Inside a robot's base, a motor plate hangs under the deck on two identical supports, one each side of a belt. Design the support.

Datum: reducer axis, x along the belt, y across it, heights measured down from the deck's underside.
- Deck: machined face from radius 35 to 56. Sixteen 5.5 mm holes on a 100 mm circle, the first at 11.25°, take the M5 screws of the reducer above. All sixteen must stay in use.
- Belt wheel: radius 32.8 with its belt, down to 23 mm. The belt's strands stay within y = ±30 from x = ±17 outward.
- The motor plate passes under the wheel and slides along x by 5 mm for belt tension.
- The motor sheds about 40 W, mostly through these two supports. Peak belt pull is 220 N.
- Sealed space without air flow.
- 6,000 a year.

The support is also a heat path, so it is a solid block of 6061 and not a set of pillars. It fills the room between belt and deck edge: radius 36 to 55.5, from y = 32 outward, 69 mm long. That clears the wheel's belt by 3 mm and the strands by 2.

A height of 25 mm leaves 2 mm between the wheel's end and the plate. With some 1,050 mm² of section, one block has 0.025 / (167 × 0.00105) = 0.14 K/W. At 20 W that is 3 K, without the joints.

Four of the reducer's screws fall under each block. They pass through it and hold it, so the deck needs no further holes. Their counterbores are 15 mm deep and leave 10 mm of metal under the heads. Two M5 threads, 12 mm deep at x = ±18, take the motor plate.

The outline is the same over the whole height and all holes run in one direction, which suits milling.

The part in FreeCAD (millimetres):

```python
"""Turn motor block."""

import math
import FreeCAD as App
import Part
from FreeCAD import Vector

PITCH = {3: 0.5, 4: 0.7, 5: 0.8, 8: 0.75, 10: 1, 12: 1}  # from M8 on: the fine threads of fittings and connectors
CLEARANCE = {3: 3.4, 4: 4.5, 5: 5.5}
CAP_HEAD = {3: (5.5, 2.5), 4: (7, 3), 5: (8.5, 4)}  # ISO 4762: head and key

ring_pcd, ring_holes, screw = 100, 16, 5


def polar(radius, angle):
    return radius * math.cos(math.radians(angle)), radius * math.sin(math.radians(angle))


def bolt_circle(pcd, count, start=0):
    return [polar(pcd / 2, start + 360 * k / count) for k in range(count)]


MOTOR_BLOCK = (36, 55.5, 32, 69, 25)  # inner and outer radius, flat from the axis, length, height
BLOCK_THREADS, BLOCK_FLOOR = (18, 41, 12), 10  # along, across, depth; metal under the ring screws' heads
RING_START = 11.25


def turned(profile):
    """The solid that a profile of (radius, z) sweeps about z."""
    points = [Vector(r, 0, z) for r, z in profile]
    face = Part.Face(Part.makePolygon(points + points[:1]))
    return face.revolve(Vector(0, 0, 0), Vector(0, 0, 1), 360)


def core_drill(size, depth):
    """Diameter and depth of the drill that goes before a tap."""
    return size - PITCH[size], depth + 2 * PITCH[size]


def tapped_hole(size, depth):
    r = size / 2
    d, deep = core_drill(size, depth)
    return turned([(0, 0), (r, 0), (r, -depth), (d / 2, -depth), (d / 2, -deep), (0, -deep - 0.18 * d)])


inner, outer, flat, length, high = MOTOR_BLOCK
block = Part.makeBox(length, outer, high, Vector(-length / 2, flat, 0))
block = block.common(Part.makeCylinder(outer, high))
block = block.cut(Part.makeCylinder(inner, high))

# counterbores and screw holes
tools = []
for x, y in bolt_circle(ring_pcd, ring_holes, RING_START):
    if y > flat:
        tools.append(Part.makeCylinder(math.ceil(CAP_HEAD[screw][0]) / 2, high - BLOCK_FLOOR, Vector(x, y, BLOCK_FLOOR)))
        tools.append(Part.makeCylinder(CLEARANCE[screw] / 2, high, Vector(x, y, 0)))

# plate threads
along, across, depth = BLOCK_THREADS
for x in (along, -along):
    tools.append(tapped_hole(screw, depth).translated(Vector(x, across, high)))

for tool in tools:
    block = block.cut(tool)

result = block.removeSplitter()
Part.show(result)
```
